One base is needed to let a 0.8 kg camera housing be turned by hand on a rover's top plate and locked there, outdoors. The 8 mm top plate has a 6.1 mm pivot hole and, centred 38 mm behind it, a 6.6 mm arc slot for 10 degrees of swing each way; both take M6 screws from below. On the base stand two clamping jaws, 60 mm long and 12 mm thick, with inner faces 32 mm apart and their middle 5 mm ahead of the pivot: the left one, seen facing forward, is fixed by two M4 threads in its foot, 6 mm from its inner face and 10 mm either side of its middle, while two M4 cross screws, 6 mm above the feet, draw the right one towards it.

The base must slide flat on the top plate, hold two M6 threads and give the jaws something to push against. It is milled from 6061, because the rib between the jaws has to be cut out of the solid.

The rib is 32 mm wide and 2 mm high. The jaws' heels bear on it, so the cross screws tilt the loose jaw onto the camera's rail instead of dragging its foot inwards. At 2 mm it stays 2 mm below the cross screws.

Plate and rib together are 9 mm thick, which gives each M6 one and a half diameters of thread. The two M4 holes are countersunk from below to keep the underside flat.

The width of 56 mm is rib plus two jaws. The length runs from 35 mm ahead of the pivot, level with the jaws' front, to 46 mm behind it, past the locking thread.

CAD program (CadQuery, mm):

```python
"""Camera base."""

import cadquery as cq

LOCK_R = 38
BASE_W, BASE_FRONT, BASE_REAR, BASE_T, RIB_W, RIB_H = 56, -35, 46, 7, 32, 2  # from the pivot
JAW_L = 60
JAW_T = (BASE_W - RIB_W) / 2
JAW_SCREWS = (-10, 10)
JAW_Y = BASE_FRONT + JAW_L / 2
CLEAR = {3: 3.4, 4: 4.5, 5: 5.5, 6: 6.6, 8: 9}
STANDING = (True, True, False)


def countersink(size):
    """The countersink's diameter for an ISO 10642 screw."""
    return round(2.24 * size + 0.1, 1)


JAW_SCREWS_AT = [(RIB_W / 2 + JAW_T / 2, JAW_Y + y) for y in JAW_SCREWS]

rib = cq.Workplane("XY").box(RIB_W, BASE_REAR - BASE_FRONT, BASE_T + RIB_H, centered=STANDING)
base = (
    cq.Workplane("XY")
    .box(BASE_W, BASE_REAR - BASE_FRONT, BASE_T, centered=STANDING)
    .union(rib)  # the jaws' heels bear on this rib
    .translate((0, (BASE_FRONT + BASE_REAR) / 2, 0))
)

# holes are drilled from the underside, where local x runs along Y
result = (
    base.copyWorkplane(cq.Workplane("YX"))
    .pushPoints([(y, x) for x, y in JAW_SCREWS_AT])
    .cskHole(CLEAR[4], countersink(4), 90)
    .pushPoints([(LOCK_R, 0), (0, 0)])
    .hole(6)  # tapped M6 right through
)
```
